A masking disc on a paint-spraying robot turns on two sealed ball bearings, each 26 mm outside and 8 mm wide, set side by side. This part holds them on the outside of a 5 mm steel arm that has a 20 mm hole on the axle and two M4 threads on a 43 mm circle. The spindle's end is closed by a cap with a 14 mm shank and a 30 mm head, whose underside turns 19 mm from the arm's face. The axle runs 78 mm above the turf. A shove along the axle can reach 150 N, and the part is splashed with paint and knocked against posts. We need 2,000 a year.

The arm's hole is smaller than the bearings, so the arm itself can hold them from behind and this part needs only one lip in front. It is turned from 6061 aluminium bar, 60 mm in diameter and 18 mm high, which leaves 1 mm under the rotating cap.

The seat is 26 mm in diameter and 16.2 mm deep, for two bearings and 0.2 mm of end room. A 20 mm opening in front passes the cap's shank and leaves a lip 1.8 mm thick over the outer ring. Sheared round the seat, the lip sees about 1 MPa from 150 N.

Two M4 screws on the 43 mm circle go in from outside with sunk heads, so nothing catches on a post or in the grass. The outside is anodised against the paint, with the fits masked to keep the bearing seat to size.

The model, in OpenSCAD:

```openscad
// Disc housing. z runs along the axle from the masking disc's face toward the cap; the arm's face that carries this part is at z = 10.

$fn = 96;

THICK = 5;
CLEAR_4 = 4.5;
EDGE = 0.5;
BEARING_6000 = [10, 15.1, 26, 8];  // bore, parting, outside, width
ARM_GAP = 5;
DISC_HUB_D = 60;
DISC_HUB_T = 18;
DISC_HUB_PCD = 43;

HUB_BACK = ARM_GAP + THICK;  // where a disc's bearing housing lies on its arm
HUB_FRONT = HUB_BACK + 2 * BEARING_6000[3];

seat = BEARING_6000[2];
top = HUB_BACK + DISC_HUB_T;
rim = 1;  // chamfer around the top
sink_d = 9;
eps = 0.01;

module ring(pcd, count, start = 0) {
    for (k = [0 : count - 1])
        rotate([0, 0, start + 360 * k / count])
            translate([pcd / 2, 0, 0])
                children();
}

// A through hole with a 90 degree countersink, going down from z = 0.
module countersunk_hole(d, sink_d, depth) {
    sink = (sink_d - d) / 2;
    translate([0, 0, -depth - eps])
        cylinder(d = d, h = depth + 2 * eps);
    translate([0, 0, -sink])
        cylinder(r1 = d / 2, r2 = sink_d / 2 + eps, h = sink + eps);
}

module body() {
    rotate_extrude()
        polygon([
            [seat / 2, HUB_BACK + EDGE],
            [seat / 2 + EDGE, HUB_BACK],
            [DISC_HUB_D / 2 - EDGE, HUB_BACK],
            [DISC_HUB_D / 2, HUB_BACK + EDGE],
            [DISC_HUB_D / 2, top - rim],
            [DISC_HUB_D / 2 - rim, top],
            [20 / 2, top],
            [20 / 2, HUB_FRONT + 0.2],
            [seat / 2, HUB_FRONT + 0.2]
        ]);
}

difference() {
    body();
    translate([0, 0, top])
        ring(DISC_HUB_PCD, 2, 90)
            countersunk_hole(CLEAR_4, sink_d, DISC_HUB_T);
}
```
